A motor's outer rotor needs a disc to join its magnet ring to the shaft. Heights count toward the output, from a plane 3.4 mm behind the sun gear that the disc's hub will rest against.

- Shaft: 6.52 mm round with two flats 5.8 mm apart, up to 3.4.
- Steel yoke: 38.2 mm bore, 40.2 mm outside, from -6.8 to 0.4.
- 22 magnets inside the yoke, evenly spaced, from 35.5 to 38 mm diameter, 13.5 degrees wide, at -6.65 to -1.65. The disc must set their places while the glue cures.
- Stator: 35 mm across, up to -1.7. Its coils reach -0.5 inside 33.3 mm.
- Planet carrier: turns at 1.6, with a 17 mm hole for the hub.

The disc passes 0.26 N m at up to 3,360 rpm and should add little inertia. Yearly need: 1,500.

The disc has to fit between coils and carrier, so its web is 1.2 mm thick: 0.5 mm from the coils and 0.4 mm from the carrier. I turn it from 7075, light and stiff, with skirt and shoulder in one chucking.

The yoke is pressed over a 38.24 mm skirt until it meets a 1 mm shoulder. The skirt's 35.8 mm bore leaves 0.4 mm round the stator. Its end carries 22 fingers, 0.8 mm wide and 1 mm high, which fit the gaps of about 0.9 mm between magnets. The floors between the fingers set the magnets' height.

The hub, 10 mm across, is 3.4 mm long to give the press fit length, and reaches into the carrier's hole. Its bore is broached with the shaft's two flats, which carry the torque. Six windows between 2.4 mm spokes save about 2 g.

CAD program (CadQuery, mm):

```python
"""Rotor disc."""

import cadquery as cq

PRESS = 0.02  # interference of a press fit, added to the shaft
EDGE, LEAD_IN = 0.2, 0.3  # broken edges; chamfers that guide a part in
POST_H = 3.8
PLATE_T = 3
BARREL_L = 26.8
OUTPUT_BEARING = (30, 37, 4)  # bearing of the joint's output flange: bore, outside, width
RING_PILOT = 0.8  # the output bearing stands this far into the front ring and centres it
PLANET_L = 8
PLANET_PLAY = 0.2
THRUST_T = 0.2
CARRIER_T = 2
POLES = 22
LAMINATIONS, LAMINATION_T = 14, 0.35
STACK_H = LAMINATIONS * LAMINATION_T
MAGNET_D = 38
MAGNET_L = 5
MAGNET_GLUE = 0.1
YOKE_D = 40.2
YOKE_BORE = MAGNET_D + 2 * MAGNET_GLUE
DISC_T, DISC_HUB_D, DISC_HUB_H, DISC_RIM_T = 1.2, 10, 3.4, 0.8
SKIRT_D, SKIRT_BORE, FINGER_W, FINGER_H = YOKE_BORE + 2 * PRESS, 35.8, 0.8, 1
DRIVE_D, DRIVE_AF = 6.5, 5.8  # the disc's seat, with two flats
SPOKES, SPOKE_W, WINDOW_FROM, WINDOW_TO, WINDOW_CORNER = 6, 2.4, 6.5, 17.2, 1.7
ROTOR_CLEAR = 0.4  # between the rotor and what lies before and behind it
STATOR_SEAT = 11.6
Z_BARREL = POST_H + PLATE_T
Z_RING = Z_BARREL + BARREL_L
Z_FLANGE = Z_RING + RING_PILOT - OUTPUT_BEARING[2]  # back of the flange and of its bearing
Z_PLANET = Z_FLANGE - THRUST_T - PLANET_PLAY / 2 - PLANET_L
Z_CARRIER = Z_PLANET - PLANET_PLAY / 2 - THRUST_T - CARRIER_T
Z_DISC = Z_CARRIER - ROTOR_CLEAR - DISC_T
Z_MAGNET = STATOR_SEAT + (STACK_H - MAGNET_L) / 2
SKIRT_H = Z_DISC - Z_MAGNET - MAGNET_L


def drive_seat():
    """The round seat with two flats, which face +y and -y."""
    flats = cq.Workplane("XY").box(2 * DRIVE_D, DRIVE_AF, 2 * DISC_HUB_H + 2)
    return cq.Workplane("XY").circle(DRIVE_D / 2).extrude(DISC_HUB_H).intersect(flats)


def rotor_windows():
    """The windows of the rotor disc, between the spoke on +x and the others."""
    return (
        cq.Workplane("XY")
        .circle(WINDOW_TO)
        .circle(WINDOW_FROM)
        .extrude(DISC_T)
        .polarArray((WINDOW_FROM + WINDOW_TO) / 2, 0, 360, SPOKES)
        .rect(WINDOW_TO, SPOKE_W)
        .cutThruAll()
        .edges("|Z")
        .fillet(WINDOW_CORNER)
    )


pilot_d, shoulder, tips = DRIVE_AF - EDGE / 2, DISC_T - DISC_RIM_T, -SKIRT_H - FINGER_H
sink_d = DRIVE_D + 2 * LEAD_IN

disc = (
    cq.Workplane("XZ")
    .polyline([
        (pilot_d / 2, 0),
        (SKIRT_BORE / 2, 0),
        (SKIRT_BORE / 2, tips),
        (SKIRT_D / 2 - LEAD_IN, tips),
        (SKIRT_D / 2, tips + LEAD_IN),
        (SKIRT_D / 2, shoulder),
        (YOKE_D / 2, shoulder),
        (YOKE_D / 2, DISC_T),
        (DISC_HUB_D / 2, DISC_T),
        (DISC_HUB_D / 2, DISC_HUB_H - LEAD_IN),
        (DISC_HUB_D / 2 - LEAD_IN, DISC_HUB_H),
        (sink_d / 2, DISC_HUB_H),
        (pilot_d / 2, DISC_HUB_H - (sink_d - pilot_d) / 2),
    ])
    .close()
    .revolve(360, (0, 0, 0), (0, 1, 0))
    .cut(drive_seat())
    .cut(rotor_windows())
)

# gaps between the fingers of the skirt
gaps = (
    cq.Workplane("XY", origin=(0, 0, tips))
    .circle(YOKE_D / 2)
    .extrude(FINGER_H)
    .polarArray(MAGNET_D / 2, 0, 360, POLES)
    .rect(MAGNET_L, FINGER_W)
    .cutThruAll()
)

result = disc.cut(gaps)
```
